Needed: the end stop between piston and cap in a 63 mm pneumatic cylinder, 40,000 a year. It also keeps a loose seal ring in the cap.

Datum is the end face of the cap's hub.
- The hub has a collar 43 mm across and 2 mm long, then a neck of 41.4 mm for another 5 mm. The collar's outer edge has a 0.6 mm chamfer at the face.
- In the hub's face is an open seat, 33 mm across, with the 31.8 mm seal ring inside. Its mouth has a 0.3 mm chamfer.
- A sleeve up to 25.3 mm across passes through the middle.
- The piston's flat face stops 2 mm from the hub. A rim surrounds it, 48 mm across inside.
- Thrust at rest is up to 3,740 N.
- Air must reach the piston's face while it rests there.
- -20 to +80 °C, light grease. Fitted by hand or press, without loose fasteners.

The stop has to be soft, stay on the hub and hold the seal ring, so I mould all three jobs into one polyurethane piece of 94 Shore A.

A 2 mm disc lies on the hub. Its 28.5 mm hole clears the sleeve and overlaps the seal ring by about 1.5 mm all round. A skirt runs 4 mm back over the collar and ends in a bead of 41.4 mm, which stretches over the 43 mm collar and snaps in behind it. The outside is 46 mm, which leaves the skirt about 1.4 mm thick and clears the piston's rim.

Six notches across the face, 5 mm wide and 1 mm deep, let air in under the resting piston.

Only the part over the hub's face is backed by metal. Less the notches that is about 363 mm², so full thrust presses it at about 10 MPa. Creep at 80 °C under that load needs a test.

The bead is an undercut, but the skirt stretches, so it strips off a one-piece core.

The model, in build123d:

```python
"""Buffer. Lies on the hub's face at z = 0, where it stops the piston and keeps the cushion seal in; its skirt snaps over the collar."""

from math import radians, tan
from build123d import *

HUB_D = 43  # holds the cushion seal and carries the buffer
HUB_COLLAR_L = 2
HUB_NECK_D = 41.4
CORE_DRAFT = 2
LEAD = 0.5  # height of the bead's slope behind the collar; its lead-in is twice as high
AIR_SLOTS = 6
BUFFER_D = 46
BUFFER_T = 2
BUFFER_SKIRT_L = 4
BUFFER_HOLE_D = 28.5
BUFFER_NOTCH = (5, 1)  # lets air past the piston at rest
DOWN = (Align.CENTER, Align.CENTER, Align.MAX)


def slope(angle):
    return tan(radians(angle))


def half_section(points, rounds=()):
    """A section to revolve about Z, through (radius, z) points; rounds are (point number, radius)."""
    with BuildSketch(Plane.XZ, mode=Mode.PRIVATE) as section:
        with BuildLine():
            Polyline(*points, close=True)
        make_face()
        for k, radius in rounds:
            fillet(section.vertices().sort_by_distance((*points[k], 0))[0], radius)
    return section.sketch


hole, outer, hub, bead = BUFFER_HOLE_D / 2, BUFFER_D / 2, HUB_D / 2, HUB_NECK_D / 2
lean = (BUFFER_SKIRT_L + BUFFER_T) * slope(CORE_DRAFT)
with BuildPart() as buffer:
    revolve(half_section([(hole, 0), (hub, 0), (hub, -HUB_COLLAR_L), (bead, -HUB_COLLAR_L - LEAD), (bead, 2 * LEAD - BUFFER_SKIRT_L), (hub, -BUFFER_SKIRT_L),
                          (outer, -BUFFER_SKIRT_L), (outer - lean, BUFFER_T), (hole + lean, BUFFER_T)]))
    with Locations((0, 0, BUFFER_T)), PolarLocations((hole + outer) / 2, AIR_SLOTS):
        Box(BUFFER_D - BUFFER_HOLE_D, *BUFFER_NOTCH, align=DOWN, mode=Mode.SUBTRACT)

result = buffer.part
```
